- Job: carry charging current from a dock's sprung contact into a mobile robot. One strip for each pole, so 300 a year.
- Electrical: 54.6 V, 3 A; a lead is soldered on inside the robot. The pack charges through a diode, so the strips are dead away from the dock.
- Datum: the foremost point of the nose skin at the lower strip, on the centre plane.
- The nose is curved at a 700 mm radius in plan. At the upper strip, 27 mm higher, the skin lies 0.6 mm farther back; both strips share the same fixing positions.
- Each strip comes out through a round-ended slot in the skin, 101.6 × 5.6 mm overall.
- An insulating block inside takes two 3.9 mm screws, 20 mm behind the datum and 30 mm either side of centre.
- The dock needs a contact face at least 3 mm proud of the skin.
- Touched by passers-by, rubbed at each docking, dry hall.

The contact face must follow a curved nose. Cutting that curve into the edge of a flat plate avoids bending, so the strip is laser-cut from 5 mm C260 brass, which conducts and solders well. An 8 µm nickel coat keeps the rubbed face from tarnishing.

The strip is 96 mm wide and 5 mm thick, leaving 0.3 mm above and below in the slot. Its front edge is an arc 4 mm outside the lower skin line. The upper skin lies only 0.6 mm farther back, so the same strip stands 4.6 mm proud there and one part serves both poles.

It runs about 32 mm deep, which puts two 4.5 mm holes over the block's screws and leaves 8 mm of metal behind their centres, where the lead is soldered. The four corners have a 5 mm radius so that they don't catch sleeves or fingers. Left as laser-cut, the upper and lower edges of the contact face could scratch a hand, so they are rounded to 0.5 mm before the strip is plated. The rounding runs all round the strip, corners included, and leaves the dock's contact a face 4 mm high.

The part in build123d (millimetres):

```python
"""Charging strip. The nose points to -x; the origin lies 266.2 mm behind the brief's datum, at the middle of the strip's thickness."""

from collections import namedtuple
from functools import cache
from math import asin, cos, pi, sin
from build123d import *

LEFT, RIGHT = SIDES = (-1, 1)
FRONT, REAR = -1, 1
CLEAR = {3: 3.4, 4: 4.5, 5: 5.5, 6: 6.6}  # clearance holes, ISO 273 medium
FAR = 400
Skin = namedtuple("Skin", "z nose tail half radii")
BASE = Skin((40, 253), (-268, -263), (232, 227), (224, 220), (700, 100, 45, 1500))
STRIP_Z, STRIP_L, STRIP_T, STRIP_PROUD, STRIP_SCREW = (118, 145), 96, 5, 4, (-246, 30)


def at_height(skin, z):
    f = (z - skin.z[0]) / (skin.z[1] - skin.z[0])
    return [a + (b - a) * f for a, b in (skin.nose, skin.tail, skin.half)]


def end_of(skin, z, way, inset=0):
    """Tip, half width, crown radius, corner radius, and the angle at which the two meet, of the nose or the tail."""
    nose, tail, half = at_height(skin, z)
    crown, corner = skin.radii[:2] if way == FRONT else skin.radii[:1:-1]
    return (nose if way == FRONT else tail) - way * inset, half - inset, crown - inset, corner - inset, asin((half - corner) / (crown - corner))


def round_end(skin, z, way, angle, inset=0):
    """The point of the nose or tail whose normal makes that angle with the x axis."""
    tip, _, crown, corner, meet = end_of(skin, z, way, inset)
    a = min(angle, meet)
    return tip - way * (crown - (crown - corner) * cos(a) - corner * cos(angle)), (crown - corner) * sin(a) + corner * sin(angle)


def plan(skin, z, inset=0, back=0):
    """The skin's outline at a height, drawn in by inset, its nose set back."""
    with BuildSketch(Plane.XY.offset(z)) as outline:
        with BuildLine():
            sides = []
            for way, shift in ((FRONT, back), (REAR, 0)):
                meet = end_of(skin, z, way, inset)[4]
                tip, joint, mid, side = (Vector(round_end(skin, z, way, a, inset)) + (shift, 0) for a in (0, meet, pi / 4, pi / 2))
                ThreePointArc(joint, tip, (joint.X, -joint.Y))
                for s in SIDES:
                    ThreePointArc(*[(p.X, s * p.Y) for p in (joint, mid, side)])
                sides.append(side)
            for s in SIDES:
                Line(*[(p.X, s * p.Y) for p in sides])
        make_face()
    return outline.sketch


def block(x, y, z, mode=Mode.ADD):
    """A box between two x, two y and two z."""
    with Locations(tuple(sum(span) / 2 for span in (x, y, z))):
        Box(*(abs(b - a) for a, b in (x, y, z)), mode=mode)


def rod(d, z, points=((0, 0),), plane=Plane.XY, mode=Mode.ADD):
    """Cylinders between two heights over a plane."""
    with Locations(*[plane.location * Pos(*p[:2], sum(z) / 2) for p in points]):
        Cylinder(d / 2, abs(z[1] - z[0]), mode=mode)


def holes(d, points=((0, 0),), z=(-FAR, FAR), plane=Plane.XY):
    rod(d, z, points, plane, Mode.SUBTRACT)


def both_sides(points):
    return [(x, side * y) for x, y in points for side in SIDES]


@cache
def make_charging_strip():
    with BuildPart() as strip:
        extrude(Pos(0, 0, -STRIP_Z[0]) * plan(BASE, STRIP_Z[0], -STRIP_PROUD), STRIP_T / 2, both=True)
        block((-FAR, STRIP_SCREW[0] + 8), (-STRIP_L / 2, STRIP_L / 2), (-FAR, FAR), Mode.INTERSECT)
        fillet(strip.edges().filter_by(Axis.Z), 5)
        rims = strip.edges().group_by(Axis.Z)
        fillet(rims[0] + rims[-1], 0.5)  # hands touch them; rounded before plating
        holes(CLEAR[4], both_sides([STRIP_SCREW]))
    return strip.part


result = make_charging_strip()
```
